Pressing a button on a motor starter's cover resets a relay deep inside. Design the link between them, 20,000 a year. Depths are from the cover's outer face, along one axis.
- Button: ABS, with a socket 4.65 mm across, from 2 mm above the face to 4 mm below. It travels 6 mm.
- Guide: a bore from 16 to 26 mm deep, 4.7 mm at its narrowest. The link enters from outside.
- Return: a spring lifts the button with 2.8 N. The link must stop it against the guide's inner end.
- Relay: its plunger's top is 52.5 mm deep, give or take 2.2 mm. It resets after 1.5 mm of movement. At rest the link must not press it, as that would stop the motor.
- Force: up to 20 N by finger.
- Safety: the link insulates the finger from 400 V parts and resists flame.

Length matters most here. The rod ends 50.3 mm deep, 2.2 mm short of the plunger. If the plunger sits 2.2 mm high, the rod only just reaches it. If it sits 2.2 mm low, the gap is 4.4 mm and 1.6 mm of the button's travel remains, against the 1.5 mm needed.

I chose flame-retardant ABS because it insulates and can be solvent cemented into the ABS button. The rod is 4.5 mm across, to slide in the 4.7 mm guide. When pressed, 30.3 mm stands free below the guide. It would buckle at about π² × 2,200 × 20.1 / (4 × 30.3²) = 120 N, six times the finger's force.

A groove 3.2 mm across and 0.65 mm wide takes a standard clip just below the guide. The clip goes on after the rod is through, and stops the upward travel. The rod is moulded lying down, so the groove needs no slide. Both ends have 0.4 mm chamfers to lead them in.

CAD program (OpenSCAD, mm):

```openscad
// Reset rod.

$fn = 96;

SHEET = 1;
COVER_TOP = 154;
FOOT_H = 2;
BEZEL_H = 4;
BUTTON_T = 2;
GUIDE_END = -26;
ROD_D = 4.5;
CLIP_GROOVE = 3.2;
CLIP_T = 0.6;
STANDOFF_H = 10;
PLATE_T = 2;
CHASSIS_Z = FOOT_H + SHEET + STANDOFF_H + PLATE_T;
SEAT = 74;
CONTACT_T = 2;
DECK = SEAT + CONTACT_T;
CASE_H = 22;
PRONG_T = 1.5;
RELAY_Z = CHASSIS_Z + DECK + PRONG_T - CASE_H;
PLUNGER_TOP = 31;
RESET_GAP = 2.2;

ROD_TOP = BEZEL_H - BUTTON_T;
ROD_END = RELAY_Z + PLUNGER_TOP + RESET_GAP - COVER_TOP;
ROD_CHAMFER = 0.4;
GROOVE_END = GUIDE_END - CLIP_T - 0.05;

module rod() {
    rotate_extrude()
        polygon([
            [0, ROD_END],
            [ROD_D / 2 - ROD_CHAMFER, ROD_END],
            [ROD_D / 2, ROD_END + ROD_CHAMFER],
            // clip groove
            [ROD_D / 2, GROOVE_END],
            [CLIP_GROOVE / 2, GROOVE_END],
            [CLIP_GROOVE / 2, GUIDE_END],
            [ROD_D / 2, GUIDE_END],
            [ROD_D / 2, ROD_TOP - ROD_CHAMFER],
            [ROD_D / 2 - ROD_CHAMFER, ROD_TOP],
            [0, ROD_TOP]
        ]);
}

rod();
```
